Design the member that joins the ankle and knee joints of a one-sided leg orthosis and carries the shank shell. Sizes are from the ankle pivot at that joint's inner face.
- Lower socket: 20 wide, 4 deep. The member ends 29 up, with its inner face 2.5 outward. Screw heads face the leg.
- Upper socket: same section. The member ends 415.4 up, 15.2 forward, with its inner face 30 outward. Screw heads face outward.
- Each end takes two M5 countersunk screws, 6 and 17.5 from the end.
- The shell's rib runs straight up to about 118, lies 25 forward from 208 to 272, then returns to the upper socket. The outward shift must happen between 60 and 330 up.
- The shell must hold to it along its length with no screws showing.
- 60 N m fore and aft at every step, 150 N m once in a fall. Sweat.
- 300 a year.

The sockets fix a 4 mm flat bar standing edgewise to the main load. At 19.8 mm wide its section modulus is 4 x 19.8² / 6 = 261 mm³, so 60 N m gives 230 MPa and 150 gives 575. That calls for hardened steel, and 420 stainless resists sweat better than plain steel.

The forward swerve is cut in the flat by laser, with 60 mm radii. Two opposite bends of about 6 degrees, at 66 and 322 up, then give the 27.6 mm outward shift. Inner bend radius is 10 mm. The edges are milled where they enter the sockets, since a laser edge isn't a fit.

The shell is bonded on. Holes on the middle line, 13 mm apart, key the adhesive and save weight where bending stress is lowest. A 10 mm hole costs 13% of the section modulus, so 150 N m gives about 660 MPa there if the shell doesn't help. Along the slender lower part, where the shell helps least, I use 8 mm, which costs under 7%.

CAD program (build123d, mm):

```python
"""Shank anchor, drawn about the ankle pivot with X to the rear, Y up and Z outward from the joint's inner face."""

import math
from build123d import *

ANKLE_AT, KNEE_AT = (1, -36, 65), (37, -57, 511)
LEAN = 4
BOND = 0.2
BAR_W = 20
BAR_T = 4
BAR_CORNER = 3
BAR_HOLES = (6, 17.5)
BAR_X = -20
LOWER_SOCKET = -32
ANKLE_SOCKET = 29
BAR_BEND_R = 10
SHANK_CRANK, SHANK_SWERVE, SWERVE_R = (66, 322), ((0, 118), (-25, 208), (-25, 272)), 60  # heights of the two opposite bends that shift the bar outward, corners (X, Y) of the forward swerve that follows the shell's rib, and its radius
GLUE_KEY_D = 10
GLUE_KEY_PITCH = 13
FIRST_KEY = 24
SMALL_KEY_D, STRUT_L = 8, 120  # the holes are smaller along the slender lower part, where the shell gives little help
BACK_T = 4
WASHER_T = 0.5
DISC_T = 8
DISC_Z = BACK_T + WASHER_T
DISC_TOP = DISC_Z + DISC_T
FORK_Z = DISC_TOP + WASHER_T + 0.05
ANCHOR_HEAD = 10.4
WEB_Z = 2.5
SIDE = Rot(90, 0, 0)
ANKLE = Pos(ANKLE_AT) * Rot(0, LEAN, 0) * SIDE
KNEE = Pos(KNEE_AT) * Rot(0, LEAN, 0) * SIDE
KNEE_BAR = KNEE * Pos(BAR_X, LOWER_SOCKET, FORK_Z - BAR_T) * Rot(0, 0, 180)
ANKLE_BAR = ANKLE * Pos(0, ANKLE_SOCKET, WEB_Z + BAR_T) * Rot(0, 180, 0)


def near(shapes, *points):
    """The vertices or edges that lie nearest to each point."""
    return [min(shapes, key=lambda s: math.dist(tuple(s.center())[:len(p)], p)) for p in points]


def turned_from(*profile):
    """A round piece about Z, from the (radius, height) corners of its half section."""
    with BuildPart() as piece:
        with BuildSketch(Plane.XZ):
            with BuildLine():
                Polyline(*profile, close=True)
            make_face()
        revolve(axis=Axis.Z)
    return piece.part


def bore(place, diameter, start, end, tip=False, angle=140):
    """The room of a hole along the place's Z; with tip, it ends in a drill's point of that angle."""
    point = math.copysign(diameter / 2 / math.tan(math.radians(angle / 2)), end - start) * tip
    with BuildPart(mode=Mode.PRIVATE):
        return place * turned_from((0, start), (diameter / 2, start), (diameter / 2, end), (0, end + point))


def countersink(place, head, hole, depth):
    """A through hole for a countersunk head that lies flush at the place's origin."""
    return place * turned_from((0, 3), (head / 2 + 3, 3), (hole / 2, (hole - head) / 2), (hole / 2, -depth), (0, -depth))


def cut(*rooms):
    for room in rooms:
        add(room, mode=Mode.SUBTRACT)


def anchor_holes(place=Pos()):
    return [countersink(place * Pos(0, y, BAR_T), ANCHOR_HEAD, 5.3, BAR_T) for y in BAR_HOLES]


LOW_END, HIGH_END = ANKLE.inverse() * ANKLE_BAR, ANKLE.inverse() * KNEE_BAR
CRANK_RISE, CRANK_RUN = HIGH_END.position.Z - WEB_Z, SHANK_CRANK[1] - SHANK_CRANK[0]
CRANK = math.atan2(CRANK_RISE, CRANK_RUN)
CRANK_L = math.hypot(CRANK_RISE, CRANK_RUN)
CRANK_IN, CRANK_OUT = (radius * math.tan(CRANK / 2) for radius in (BAR_BEND_R + BAR_T, BAR_BEND_R))  # what each bend takes from the inner face
SLANT = Pos(0, SHANK_CRANK[0], WEB_Z) * Rot(math.degrees(CRANK), 0, 0)
HIGH_KEYS = [(HIGH_END.position.X, SHANK_CRANK[1] + k * GLUE_KEY_PITCH) for k in (1, 2, 3)]


def swerve():
    """The middle line of the shank anchor's slanted leg, in that leg's plane."""
    corners = [(x, (y - SHANK_CRANK[0]) / math.cos(CRANK)) for x, y in SHANK_SWERVE]
    with BuildLine(mode=Mode.PRIVATE) as middle:
        FilletPolyline((0, CRANK_IN), *corners, (HIGH_END.position.X, CRANK_L - SWERVE_R / 5), (HIGH_END.position.X, CRANK_L - CRANK_OUT), radius=SWERVE_R)
    return middle.wire()


def slant_keys():
    """Place and diameter of each hole in the slanted leg."""
    middle = swerve()
    return [(tuple(middle @ (along / middle.length))[:2], SMALL_KEY_D if along < STRUT_L else GLUE_KEY_D) for along in range(FIRST_KEY, int(middle.length) - GLUE_KEY_D, GLUE_KEY_PITCH)]


width, (low, high), (x, top, z) = BAR_W - BOND, SHANK_CRANK, HIGH_END.position
with BuildPart() as anchor:
    for level, middle, end, bend, keys in ((WEB_Z, 0, ANKLE_SOCKET, low - CRANK_IN, []), (z, x, top, high + CRANK_OUT, HIGH_KEYS)):
        with BuildSketch(Plane.XY.offset(level)) as end_leg:
            with Locations((middle, (end + bend) / 2)):
                Rectangle(width, abs(end - bend))
            fillet(near(end_leg.vertices(), (middle - width / 2, end), (middle + width / 2, end)), BAR_CORNER + 0.2)
        extrude(amount=BAR_T)
        cut(*[bore(Pos(*p, level), GLUE_KEY_D, 0, BAR_T) for p in keys])
    with BuildSketch(Plane(SLANT)):
        trace(swerve(), line_width=width)
        for spot, diameter in slant_keys():
            with Locations(spot):
                Circle(diameter / 2, mode=Mode.SUBTRACT)
    extrude(amount=BAR_T)
    for middle, y, level, centre in ((0, low - CRANK_IN, WEB_Z, BAR_T + BAR_BEND_R), (x, high + CRANK_OUT, z, -BAR_BEND_R)):
        with BuildSketch(Plane.XZ.offset(-y)):
            with Locations((middle, level)):
                Rectangle(width, BAR_T, align=(Align.CENTER, Align.MIN))
        revolve(axis=Axis((0, y, level + centre), (1, 0, 0)), revolution_arc=math.degrees(CRANK))
    cut(*anchor_holes(LOW_END), *anchor_holes(HIGH_END))

result = anchor.part
```
